A servo actuator on a welding gun swings on two stub shafts, one in each side plate. Each stub's bearing needs an outer cover through which it can be greased.

- The 20 mm stub turns in a bronze bush, 26 mm outside, flush with the plate's outer face. The stub ends 1 mm below that face.
- The plate has six M5 threads on a 44 mm circle round the bush.
- The edge of a sheet guard beside it is cut back to a radius of 32 mm round the stub's axis.
- A standard M6 grease nipple with 5.5 mm of thread must be reachable from outside.
- The cover carries no bearing load, only grease pressure and knocks; weld spatter lands on it.
- Two on each gun, 1,600 a year.

The cover only has to close the bush and let grease in, so it is a plain disc. At 60 mm across it covers the 44 mm screw circle with metal to spare and leaves 2 mm to the guard's edge.

It is 8 mm thick, so the nipple's 5.5 mm of thread stays inside it and cannot touch the turning stub. The M6 hole goes right through on the axis. Grease enters the 1 mm space over the stub's end and works inward along the bush.

With no bearing load to carry, aluminium 6061 is strong enough and quick to turn from bar. The six 5.5 mm screw holes are drilled in a jig, and the cap is painted.

CAD program (CadQuery, mm):

```python
"""Trunnion cap."""

import cadquery as cq

LEAD = 0.5  # lead-in chamfer
CLEAR = {3: 3.4, 4: 4.5, 5: 5.5, 6: 6.6, 8: 9, 10: 11, 12: 13.5, 16: 17.5, 20: 22}
GUN_CAP, GUN_CAP_SCREWS = (30, 8), (6, 5, 22)

radius, height = GUN_CAP
count, screw, screw_radius = GUN_CAP_SCREWS

result = (
    cq.Workplane("XY")
    .circle(radius)
    .extrude(height)
    .faces("<Z or >Z")
    .edges()
    .chamfer(LEAD)
    # screw holes; they straddle the first axis
    .faces(">Z")
    .workplane(origin=(0, 0, height))
    .polarArray(screw_radius, 180 / count, 360, count)
    .hole(CLEAR[screw])
    # nipple thread
    .faces(">Z")
    .workplane(origin=(0, 0, height))
    .hole(6)
)
```
